**Background:** This part tops a wafer prealigner's column, from which a spindle and two lift rods emerge below the wafer. Air must flow inward round them.

**Requirements** (mm, from the column's centre and its posts' tops):
- Rest on four posts, 11 x 20, with M3 threads at (±52.5, ±63); finish flush with covers 118 x 148 outside.
- Pass the spindle at (4.5, 8): 30 across above z = 13.5, 19 below, turning at 120 rpm. Bearing screws round it reach z = 3, within 20 of its axis.
- Stay below the 50 mm chuck, whose underside is at z = 17.5.
- Pass two 10 mm rods, moving vertically, at (-6.5, -55) and (15.5, -55).
- Carry a 1 mm baffle underneath, with 147 mm² of gaps. A suction fitting in it at (30, -55) reaches z = 3 and draws 15 l/min from the space between.
- Draw air inward at 0.5 m/s on average through all gaps.
- Cleanroom; 300 a year.

One suction fitting has to serve three openings, so the cap is a hollow lid and the baffle closes it into a chamber. The hollow is 12 mm deep, which also clears the bearing screws and the fitting. It takes out about 13,600 mm² x 12 mm x 2.7 g/cm³ = 440 g.

The holes are 31.5 mm for the spindle and 11.5 mm for the rods. Gaps of about 0.75 mm keep the moving parts from rubbing, and their area is only 123 mm². With the baffle's 147 mm², 15 l/min gives 250,000 mm³/s / 270 mm² = 0.9 m/s.

The cap is 16 mm high, 1.5 mm below the chuck, with a 4 mm top and 5 mm walls. A solid block is left in each corner. It rests on the post and holds both the cap's M3 screw and a thread for the baffle.

It is milled from aluminium 6061-T6 and black anodised. The hollow's 5.5 mm corner radii suit an end mill.

CAD program (FreeCAD, mm):

```python
"""Column cap."""

import FreeCAD as App
import Part
from FreeCAD import Vector

UP = Vector(0, 0, 1)
DOWN = Vector(0, 0, -1)
BOTH = (-1, 1)
PITCH = {2: 0.4, 2.5: 0.45, 3: 0.5, 4: 0.7, 5: 0.8, 6: 1, 8: 1.25}
CLEAR = {2: 2.4, 2.5: 2.9, 3: 3.4, 4: 4.5, 5: 5.5, 8: 9}
SUNK = {3: 6, 4: 8, 5: 9.5}
EDGE = 0.4  # chamfer of machined edges that show
SHEET = 1
COLUMN = (-54, 37)
COLUMN_W = 118
COLUMN_L = 148
CAP_H = 16
CAP_TOP, CAP_RIM, CAP_EDGE, CAP_SUNK, GAP_SEAL = 4, 5, 2, 4, 1.5
PILLAR_W, PILLAR_L = 11, 20
PILLAR_X, PILLAR_Y = COLUMN_W / 2 - SHEET - PILLAR_W / 2, COLUMN_L / 2 - SHEET - PILLAR_L / 2
CAP_BLOCK = (30, 28)
BAFFLE_SCREW = (42, 61)
AXIS = (-49.5, 45)
NOSE_D = 30
LIFT = (AXIS[0], -18)
LIFT_ROD_D = 10
RODS = [(s * 11, 0) for s in BOTH]


def corners(x, y):
    return [(x, y), (-x, y), (-x, -y), (x, -y)]


def level(points, z, about=(0, 0)):
    """Plan points round a centre, at a height."""
    return [Vector(about[0] + x, about[1] + y, z) for x, y in points]


def slab(width, length, height, at=(0, 0)):
    """A box that stands on z = 0, centred on a plan point."""
    return Part.makeBox(width, length, height, Vector(at[0] - width / 2, at[1] - length / 2, 0))


def edges_at(part, z):
    """Edges with their centre at a height."""
    return [e for e in part.Edges if abs(e.CenterOfMass.z - z) < 1e-3]


def drill(part, points, way, diameter, depth):
    """Holes into a face that looks along way."""
    return part.cut([Part.makeCylinder(diameter / 2, depth, point, -way) for point in points])


def tap(part, points, way, size, depth):
    """Blind threads, drilled two pitches deeper."""
    part = drill(part, points, way, size - PITCH[size], depth + 2 * PITCH[size])
    return drill(part, points, way, size, depth)


def counterbore(part, points, way, size, sunk, depth):
    part = drill(part, points, way, CLEAR[size], depth)
    return drill(part, points, way, SUNK[size], sunk)


BAFFLE_SCREWS = corners(*BAFFLE_SCREW)
CAP_AXIS, CAP_LIFT = ((x - COLUMN[0], y - COLUMN[1]) for x, y in (AXIS, LIFT))

cap = slab(COLUMN_W, COLUMN_L, CAP_H)
cap = cap.makeFillet(2.5, edges_at(cap, CAP_H / 2))
cap = cap.makeFillet(CAP_EDGE, edges_at(cap, CAP_H))
cap = cap.makeChamfer(EDGE, edges_at(cap, 0))

hollow_h = CAP_H - CAP_TOP
hollow = slab(COLUMN_W - 2 * CAP_RIM, COLUMN_L - 2 * CAP_RIM, hollow_h)
hollow = hollow.cut([slab(*CAP_BLOCK, hollow_h, at) for at in corners(PILLAR_X, PILLAR_Y)])
hollow = hollow.makeFillet(5.5, edges_at(hollow, hollow_h / 2))
cap = cap.cut(hollow)

cap = counterbore(cap, level(corners(PILLAR_X, PILLAR_Y), CAP_H), UP, 3, CAP_SUNK, CAP_H)
cap = drill(cap, level([CAP_AXIS], CAP_H), UP, NOSE_D + GAP_SEAL, CAP_H)  # gap seal
cap = drill(cap, level(RODS, CAP_H, CAP_LIFT), UP, LIFT_ROD_D + GAP_SEAL, CAP_H)  # gap seals
cap = tap(cap, level(BAFFLE_SCREWS, 0), DOWN, 3, 6.5)

result = cap
Part.show(result)
```
